An indoor instrument of at most 4 kg is bolted down through two of these parts, one under each of two opposite edges of its sheet steel box, so 2,000 are needed a year. Measured outward from the box wall's outer face and sideways from its middle, the mounting holes are 8 mm wide at 9.55 mm out and 50.8 mm to each side; the box's underside is flat from 3 mm inside that face and for 73 mm to each side. A 10 g handling shock can pull the box up with 392 N, half of it on each part.

The mounting holes lie outside the box, so the part is a flat plate that reaches from under the floor to beyond them. It is laser cut from 2 mm DC01 steel, spot welded to the box and powder coated; with no bend it needs no other forming.

The plate laps 16 mm under the box. The first 3 mm lie under the box's bend, which leaves 13 mm of flat contact for the welds. Outward it runs 19 mm, so 5.45 mm of steel remains beyond each 8 mm hole. Its length of 126 mm leaves 8.2 mm past the holes, and the outer corners are rounded to 8 mm.

For the shock I take the longest possible lever, 25.55 mm from the hole's centre to the plate's inner edge, and the section through both holes: 196 x 25.55 / (110 x 2² / 6) = 68 MPa. DC01 yields at 140 MPa or more.

The model, in FreeCAD:

```python
"""Foot."""

import FreeCAD as App
import Part
from FreeCAD import Vector

BOX = 152.4
WALL = BOX / 2
FOOT_T, FOOT_L, FOOT_OUT, FOOT_LAP, FOOT_R = 2, 126, 19, 16, 8
MOUNT_X, MOUNT_Y, MOUNT_D = 171.5, 101.6, 8

plate = Part.makeBox(FOOT_LAP + FOOT_OUT, FOOT_L, FOOT_T, Vector(-FOOT_LAP, -FOOT_L / 2, 0))
corners = [e for e in plate.Edges
           if abs(e.Length - FOOT_T) < 1e-6 and e.CenterOfMass.x > 0]
plate = plate.makeFillet(FOOT_R, corners)

holes = [Part.makeCylinder(MOUNT_D / 2, FOOT_T + 2, Vector(MOUNT_X / 2 - WALL, s * MOUNT_Y / 2, -1))
         for s in (1, -1)]
foot = plate.cut(holes)

result = foot
Part.show(result)
```
